Design the sleeve that keeps gear oil away from the cables in a robot's swing axis. It stands still while the robot turns around it at up to 105°/s.

Heights are from the underside of the fixed hub. The hub has a 125 mm bore up to 29 mm, then a recess 139 mm wide up to 35. There a gear unit is bolted on; it covers the recess except for its own 130 mm bore, which continues upward past the turning gears. A rotary seal for a 125 mm shaft turns with the robot, between 278 and 290 mm. Oil fills the space outside the sleeve and must not leak down through the hub.

Inside, a 33 mm cable bundle hangs loose and twists by 185° each way, so leave it all the room you can. There is no load but seal friction. 400 a year.

Seamless S355 tube is already close to the shape, so I turn the sleeve from it and leave the bore at 114.3 mm. The bundle gets over three times its own width.

The foot is 125.08 mm across, a light press in the hub. A groove there holds an O-ring against the oil. Above it, a collar 138 mm wide and 5.8 ± 0.1 mm thick lies in the recess, and the gear unit traps it, so the sleeve can't creep upward by more than 0.3 mm. If the collar were exactly as thick as the recess is deep, 6 mm, one only 0.1 mm over size would hold the gear unit off the hub.

The rest is 125 mm, which clears the gear unit's bore by 2.5 mm all round and gives the rotary seal its running face. The lip slides at only 0.0625 × 1.83 = 0.11 m/s, so I leave the steel unhardened. The running face must be plunge-ground to Ra 0.2 to 0.8 µm after turning, as turning marks would carry oil past the lip. The sleeve ends 5 mm above the seal. Its top edge has a smooth 30° lead-in, 4.8 mm long and down to 119.5 mm across, which still ends above the seal. A plain 0.8 mm chamfer at 45° would leave the edge 123.4 mm across, 3.9 mm more, and could cut the lip as the seal slides on. Blackening is enough, as oil wets the outside.

The part in CadQuery (millimetres):

```python
"""Cable tube. z = 0 is its lower end, which stands 1 mm above the hub's underside."""

import math
import cadquery as cq

LEAD_IN = 0.8  # chamfer on seats and turned edges
RAMP = 30  # degrees: the lead-in on an edge that a seal slides over
GRIP = 0.04  # goes onto a pressed shaft

GROOVE = 4.15
CARRIER_1_Z = 120
HUB_UNDERSIDE = 85
TUBE_D, TUBE_BORE, TUBE_SEAL_Z = 125, 114.3, 18
TUBE_RAMP = 4.8  # length of the rotary seal's lead-in; it ends above the seal
COLLAR_GAP = 0.2  # the collar, 5.8 +-0.1 thick, stays so far below the gear unit
DOME_Z = 375

length = DOME_Z + 4 - HUB_UNDERSIDE
collar_r = 138 / 2
collar_low = CARRIER_1_Z - 7 - HUB_UNDERSIDE
collar_high = collar_low + 6 - COLLAR_GAP
seat_r = TUBE_D / 2 + GRIP
groove_r = (TUBE_D - 5) / 2
tube_r = TUBE_D / 2
bore_r = TUBE_BORE / 2
ramp_rise = TUBE_RAMP * math.tan(math.radians(RAMP))

# Half section (radius, z)
profile = [
    (bore_r + LEAD_IN, 0),
    (seat_r - LEAD_IN, 0),
    (seat_r, LEAD_IN),
    # seal groove
    (seat_r, TUBE_SEAL_Z),
    (groove_r, TUBE_SEAL_Z),
    (groove_r, TUBE_SEAL_Z + GROOVE),
    (seat_r, TUBE_SEAL_Z + GROOVE),
    # collar
    (seat_r, collar_low),
    (collar_r - LEAD_IN, collar_low),
    (collar_r, collar_low + LEAD_IN),
    (collar_r, collar_high - LEAD_IN),
    (collar_r - LEAD_IN, collar_high),
    (tube_r, collar_high),
    # ramp for the rotary seal
    (tube_r, length - TUBE_RAMP),
    (tube_r - ramp_rise, length),
    # bore
    (bore_r + LEAD_IN, length),
    (bore_r, length - LEAD_IN),
    (bore_r, LEAD_IN),
]

result = (
    cq.Workplane("XZ")
    .polyline(profile)
    .close()
    .revolve(360, (0, 0, 0), (0, 1, 0))
)
```
